A folding rule is set against the work by its ends, which wear and get knocked. This piece protects the tip of each end section and is itself the measuring face. Two go on every rule, one million a year.

- Datum: the measuring face, 200.0 mm from the section's pivot.
- The section is beech, 16 mm wide and 3.2 mm thick, grain lengthwise. Its tip may be shortened, recessed and slotted to suit.
- Nothing may stand out from the section's faces or edges, because the rule folds flat against its neighbour.
- The 2 mm mark must show at both edges of both faces.
- It must not work off the tip when the rule is pulled or dropped.
- It sees rain, dust and sweat.

Brass C260 resists damp and bends easily, and a million a year justifies a progressive die. I use 0.4 mm strip folded into a U, 16 mm wide and 3.2 mm over the legs, so it sits flush once the wood is recessed by the strip's thickness. The inside bend radius equals the strip thickness.

The legs end in an arc: 3.3 mm long at mid-width for hold, but only 1.2 mm at the edges, so the 2 mm mark shows there.

Friction on two faces would not stop the cap from sliding off lengthwise. One leg therefore carries a claw, 4 mm wide, which is folded down into a slot after the cap is pushed on. It reaches 1.6 mm deep, half the wood's thickness. Its inner face lies 3.7 mm from the measuring face and pulls against the end grain between slot and tip.

The model, in FreeCAD:

```python
"""End cap. A U over the slat's tip; after fitting, the claw on its inner leg is folded down tight against the wood."""

import math

import FreeCAD as App
import Part
from FreeCAD import Vector

WIDTH = 16
THICK = 3.2
CAP_T, CAP_BEND = 0.4, 0.4
LEG_EDGE, LEG_MIDDLE = 1.2, 3.3  # the legs end in an arc
CLAW_W, CLAW_DEPTH = 4, 1.6  # on the inner leg
CLAW_X = LEG_MIDDLE + CAP_BEND  # its inner face, which bears on the wall of its slot


def leg_outline(play=0):
    """A leg of the cap, seen on the slat's face."""
    start = Vector(LEG_EDGE + play, -WIDTH / 2, 0)
    middle = Vector(LEG_MIDDLE + play, 0, 0)
    end = Vector(LEG_EDGE + play, WIDTH / 2, 0)
    arc = Part.Arc(start, middle, end).toShape()
    back = Part.makePolygon([end, Vector(0, WIDTH / 2, 0), Vector(0, -WIDTH / 2, 0), start])
    return Part.Wire([arc] + back.Edges)


def rounded_block(inset, radius):
    """A block across the slat, its long edges rounded."""
    block = Part.makeBox(
        2 * (LEG_MIDDLE - inset),
        WIDTH,
        THICK - 2 * inset,
        Vector(inset, -WIDTH / 2, inset - THICK / 2),
    )
    edges = [e for e in block.Edges if abs(e.tangentAt(e.FirstParameter).y) > 0.99]
    return block.makeFillet(radius, edges)


closed = True

hollow = rounded_block(CAP_T, CAP_BEND)
leg = Part.Face(leg_outline()).extrude(Vector(0, 0, THICK))
leg.translate(Vector(0, 0, -THICK / 2))
cap = rounded_block(0, CAP_BEND + CAP_T).cut(hollow).common(leg)

root = LEG_MIDDLE - CAP_T
top, under = THICK / 2, THICK / 2 - CAP_T
tip = THICK / 2 - CLAW_DEPTH
bend_x, bend_z = CLAW_X - CAP_BEND, under - CAP_BEND  # centre of the claw's bend


def claw_point(x, z):
    return Vector(x, -CLAW_W / 2, z)


def bend_arc(radius):
    """A quarter turn of the claw's bend."""
    d = radius * math.sqrt(0.5)
    return Part.Arc(
        claw_point(bend_x, bend_z + radius),
        claw_point(bend_x + d, bend_z + d),
        claw_point(bend_x + radius, bend_z),
    ).toShape()


if closed:
    end = Part.makePolygon([
        claw_point(CLAW_X + CAP_T, bend_z),
        claw_point(CLAW_X + CAP_T, tip),
        claw_point(CLAW_X, tip),
        claw_point(CLAW_X, bend_z),
    ])
    start = Part.makePolygon([
        claw_point(bend_x, under),
        claw_point(root, under),
        claw_point(root, top),
        claw_point(bend_x, top),
    ])
    outline = Part.Wire(
        [bend_arc(CAP_BEND + CAP_T)] + end.Edges + [bend_arc(CAP_BEND)] + start.Edges
    )
    claw = Part.Face(outline).extrude(Vector(0, CLAW_W, 0))
else:
    length = (bend_x - root) + (CAP_BEND + CAP_T / 2) * math.pi / 2 + (bend_z - tip)
    claw = Part.makeBox(length, CLAW_W, CAP_T, claw_point(root, under))

result = cap.fuse(claw).removeSplitter()
Part.show(result)
```
